We need insulation between the solder side of a circuit board and the steel floor 1.5 mm below it. Tails stand 0.5 mm out of the board, and 1,000 V AC is applied between them and the floor.

Sizes in mm, from the board's middle and the panel's front. The tails lie within 59.4 either side, from 14 to 49 back. The floor is flat from 2.3 to 52.2 back. Ribs 5 wide rise from it to the board at 0, 31.75 and 63.5 either side, from 21 to 48 back. Standoffs of 4.2 stand at 47.6 either side, 22 back, and at 15.9 either side, 46.5 back. Pegs of 3 hang 1.0 below the board at 0 and 47.6 either side, 8.5 back.

It must stay put at 60 °C and be rated V-0. Yearly need: 60,000.

Air alone leaves 1.0 mm under the tails, and a stray strand or solder spike could bridge it. A polycarbonate film of 0.25 mm, V-0 grade and self-adhesive, closes that path and takes only a sixth of the gap.

The sheet is 120 × 49, from 3 to 52 back. That covers all the tails, stays off the bends of the floor and ends 1 mm short of the outer ribs. Three notches, 6 wide and open to the rear, pass the inner ribs, so the board still rests on steel.

Seven holes of 5 mm clear the standoffs and pegs with 0.4 mm or more all round, enough for sticking it down by hand. A steel-rule die cuts it, and wants webs of 3 mm or more; the holes nearest the front and rear edges leave just that.

The model, in FreeCAD:

```python
"""Insulating sheet."""

import FreeCAD as App
import Part
from FreeCAD import Vector

PORTS = 8
PORT_PITCH = 15.875
BOARD_R = 1
BOARD_SCREWS = [(side * n * PORT_PITCH, y) for n, y in ((3, 22), (1, 46.5)) for side in (-1, 1)]
FILM_T, FILM_W, FILM_D, FILM_REAR, FILM_HOLE, FILM_NOTCH_W, FILM_NOTCH_L = 0.25, 120, 49, 52, 5, 6, 32
STOP_Y = 8.5
PEG_PITCH = 3 * PORT_PITCH


def row(count, pitch):
    return [(i - (count - 1) / 2) * pitch for i in range(count)]


def rounded_plate(x, y, width, depth):
    plate = Part.makeBox(width, depth, FILM_T, Vector(x - width / 2, y - depth / 2, 0))
    corners = [e for e in plate.Edges if e.BoundBox.ZLength > FILM_T / 2]
    return plate.makeFillet(BOARD_R, corners)


PROP_X = row(PORTS // 2 + 1, 2 * PORT_PITCH)
PEGS = [(x, STOP_Y) for x in row(3, PEG_PITCH)]

notches = [rounded_plate(x, FILM_REAR, FILM_NOTCH_W, 2 * FILM_NOTCH_L) for x in PROP_X[1:-1]]

film = rounded_plate(0, FILM_REAR - FILM_D / 2, FILM_W, FILM_D)

holes = [Part.makeCylinder(FILM_HOLE / 2, FILM_T, Vector(x, y, 0)) for x, y in BOARD_SCREWS + PEGS]

result = film.cut(Part.makeCompound(notches + holes))
Part.show(result)
```
